Two finger holders slide on this piece and draw air from it. It also keeps food off the finger roots. Datum: the acetal floor, 93 × 72 mm.

- Floor: M4 screws at (±38.5, ±20), heads below the holders; 4 mm pins at (38.5, 8) and (-38.5, -8), 3 mm high; air at the centre, 4 mm, inside a 7 mm O-ring sunk in the floor; drain holes of 10.5 mm at (0, ±28), to stay open.
- Holders, 32 × 68 mm, centred at x = ±19 to ±29. Tongues 24 mm apart and 2.5 mm deep guide them. Each has a port 14 mm long inside a 17 mm O-ring, and two M4 lock screws in slots at y = ±28.
- From 14 mm above the holders' seat, their guards leave a 13 mm gap, and the finger faces close to x = ±10.5.
- 200 N on the food stop, from front or side.
- -20 to +45 °C, washed at 80 °C. 300 a year.

Threads, a sliding face and a slender food stop call for 6061-T6, milled and anodised. A 3 mm plate, 88 × 66 mm, carries a spine 23.8 mm wide and four pads, all 8 mm high. The tongues run along the spine with 0.1 mm a side. The plate is cut away over the drains.

A 4.2 mm cross bore runs through the spine, plugged with M5 at both ends. It feeds outlets at x = ±24, the middle of the travel, so each stays inside its holder's port.

The palm is 17 × 12 mm and ends 37 mm up. Below 22 mm it narrows to 5 mm, so the holders can close to 3 mm from the centre. A side knock gives 200 × 29 / (12 × 5² / 6) = 116 MPa there, under half of yield.

The pin holes are 4.3 mm, because the acetal shrinks 0.27 mm more at -20 °C. At 80 °C the acetal must give 0.1 mm.

CAD program (CadQuery, mm):

```python
"""Rail. Guide, seat and air manifold of both modules; the palm on it keeps the work off the roots."""

import cadquery as cq

LEAD_IN, BREAK = 0.5, 0.3  # chamfers: of pilots, bores and rims; of small holes and thin lands
PLASTIC_PLAY = 0.2  # fits of acetal on aluminium, off the shaft
CLEAR = {3: 3.4, 4: 4.5, 5: 5.5, 6: 6.6}  # ISO 273 medium clearance holes
DOWEL_D = 4
POST_X = 38.5
POST_Y = 20
PIN_Y = 8
AIR_D = 4
RAIL_L, RAIL_B, RAIL_R, RAIL_PLATE = 88, 66, 12, 3
SPINE_W, RAIL_H = 24, 8
PAD_W, PAD_L, PAD_R = 13, 14.5, 2
BAY_W, BAY_R = 33, 5  # the plate is cut away over the drain holes
RAIL_PIN_PLAY, RAIL_PIN_DEPTH = 0.3, 4  # the pins in the acetal stand 0.27 closer at -20 C
RAIL_BORE = 4.2
PLUG_THREAD = 12.5
PALM_W, PALM_T, PALM_TOP, PALM_HOLE_D, PALM_HOLE_Z = 17, 12, 37, 5, 29
STEM_W, STEM_TOP = 5, 22  # the waist lets the modules pass at their narrowest
MODULE_X, TRAVEL = 29, 10  # middle of a module at the widest spacing; its adjustment
LOCK_Y = 28
OUTLET_X = MODULE_X - TRAVEL / 2


def four(x, y):
    return [(x, y), (-x, y), (-x, -y), (x, -y)]


POST_HOLES = four(POST_X, POST_Y)
HUB_PINS = four(POST_X, PIN_Y)[::2]
PADS = four(OUTLET_X, (RAIL_B - PAD_L) / 2)
LOCK_HOLES = [(x, y) for x in (-OUTLET_X, OUTLET_X) for y in (LOCK_Y, -LOCK_Y)]
OUTLETS = [(OUTLET_X, 0), (-OUTLET_X, 0)]
ON_BASE = (True, True, False)


def front(z):
    """A face at height z that looks toward the fingertips."""
    return cq.Workplane("XY", origin=(0, 0, z))


def rear(z):
    """A face at height z that looks toward the wrist."""
    return cq.Workplane(cq.Plane(origin=(0, 0, z), xDir=(1, 0, 0), normal=(0, 0, -1)))


bays = (
    front(0)
    .pushPoints([(0, (RAIL_B + SPINE_W) / 2), (0, -(RAIL_B + SPINE_W) / 2)])
    .rect(BAY_W, RAIL_B + PLASTIC_PLAY)
    .extrude(RAIL_PLATE)
    .edges("|Z")
    .fillet(BAY_R)
)
plate = front(0).box(RAIL_L, RAIL_B, RAIL_PLATE, centered=ON_BASE).edges("|Z").fillet(RAIL_R).cut(bays)
spine = (
    front(RAIL_PLATE)
    .box(RAIL_L, SPINE_W - PLASTIC_PLAY, RAIL_H - RAIL_PLATE, centered=ON_BASE)
    .edges("|X and >Z")
    .chamfer(LEAD_IN)
)
pads = (
    front(RAIL_PLATE)
    .pushPoints(PADS)
    .rect(PAD_W, PAD_L)
    .extrude(RAIL_H - RAIL_PLATE)
    .edges("|Z")
    .fillet(PAD_R)
)
stem = front(RAIL_H).box(STEM_W, PALM_T, STEM_TOP - RAIL_H, centered=ON_BASE)
palm = (
    front(STEM_TOP)
    .box(PALM_W, PALM_T, PALM_TOP - STEM_TOP, centered=ON_BASE)
    .faces(">Z")
    .edges()
    .chamfer(LEAD_IN)
)
rail = plate.union(spine).union(pads).union(stem).union(palm)
rail = rail.copyWorkplane(cq.Workplane("XZ", origin=(0, -PALM_T / 2, PALM_HOLE_Z))).hole(PALM_HOLE_D)

# Cross bore, plugged at both ends, with one inlet and two outlets
bore = cq.Workplane("YZ", origin=(0, 0, RAIL_H / 2)).circle(RAIL_BORE / 2).extrude(RAIL_L / 2, both=True)
rail = rail.cut(bore)
for side in (1, -1):
    end = cq.Workplane("YZ", origin=(side * RAIL_L / 2, 0, RAIL_H / 2))
    rail = rail.cut(end.circle(5 / 2).extrude(-side * PLUG_THREAD))
rail = rail.cut(front(0).circle(AIR_D / 2).extrude(RAIL_H / 2))

rail = (
    rail.copyWorkplane(front(RAIL_H))
    .pushPoints(OUTLETS)
    .cskHole(AIR_D, AIR_D + 2 * BREAK, 90, depth=RAIL_H / 2)
    .copyWorkplane(front(RAIL_H))
    .pushPoints(LOCK_HOLES)
    .cskHole(4, 4 + 2 * BREAK, 90)
    .copyWorkplane(front(RAIL_PLATE))
    .pushPoints(POST_HOLES)
    .hole(CLEAR[4])
)
pin_d = DOWEL_D + RAIL_PIN_PLAY
rail = (
    rail.copyWorkplane(rear(0))
    .pushPoints([(x, -y) for x, y in HUB_PINS])
    .cskHole(pin_d, pin_d + 2 * BREAK, 90, depth=RAIL_PIN_DEPTH)  # blind: no pin can reach the food
)

result = rail
```
